Inside a robot's sealed hull, this part holds a fanless computer (110 × 130 mm, 0.6 kg, 20 W) and a radio (100 × 70 mm, 0.22 kg, 10 W), so that both can be wired on the bench and lowered in together. The computer's 2 mm thick ears take M3 screws on a 120 × 118 mm rectangle and the radio's on 110 × 58 mm; below, two bars offer M4 threads at ±72 by ±130 mm from the tray's centre, with 15 mm of free height under the tray. It has to pass a 170 × 320 mm opening with 10 mm corners, stand shaking on rough ground, and be made 100 times a year.

A flat plate of 160 × 290 mm does this job. It passes the opening with 5 mm to spare on each long side and 15 mm at each end, and 8 mm corners clear the opening's own.

The two cases lie one behind the other with 25 mm between them. The four M4 holes come beyond their ends, where a key reaches them from above.

I choose 3.04 mm 5052 sheet, laser-cut. It is thick enough to tap: M3 gets six turns of thread, so there are no loose nuts to hold under the tray. A 6 mm screw through a 2 mm ear comes out 1 mm below, well inside the free height. Bare aluminium also spreads the 30 W of heat, which a plastic plate would hold back.

Two windows, 100 × 15 and 100 × 18 mm, are cut between the cases and beyond the computer. The plate weighs about 350 g.

The part in CadQuery (millimetres):

```python
"""Computer tray."""

import cadquery as cq

TRAY_T = 3.04
TRAY_SCREWS = [(x, y) for x in (-72, 72) for y in (-130, 130)]
COMPUTER = (110, 130, 36)
RADIO = (100, 70, 24)
COMPUTER_Y = 45
RADIO_Y = -80
CLEARANCE = {2.5: 2.9, 3: 3.4, 4: 4.5, 5: 5.5, 6: 6.6, 8: 9}


def case_ears(size, y=0):
    """Where the screws of a bought electronics case stand."""
    return [(a * (size[0] / 2 + 5), y + b * (size[1] / 2 - 6)) for a in (-1, 1) for b in (-1, 1)]


tapped = case_ears(COMPUTER, COMPUTER_Y) + case_ears(RADIO, RADIO_Y)
windows = (
    cq.Workplane("XY")
    .moveTo(0, -32.5)
    .rect(100, 15)
    .moveTo(0, 125)
    .rect(100, 18)
    .extrude(TRAY_T)
    .edges("|Z")
    .fillet(6)
)

plate = (
    cq.Workplane("XY")
    .box(160, 290, TRAY_T, centered=(True, True, False))
    .edges("|Z")
    .fillet(8)
    .faces(">Z")
    .workplane(origin=(0, 0, 0))
    .pushPoints(TRAY_SCREWS)
    .hole(CLEARANCE[4])
    .faces(">Z")
    .workplane(origin=(0, 0, 0))
    .pushPoints(tapped)
    .hole(3)
    .cut(windows)
)

result = plate
```
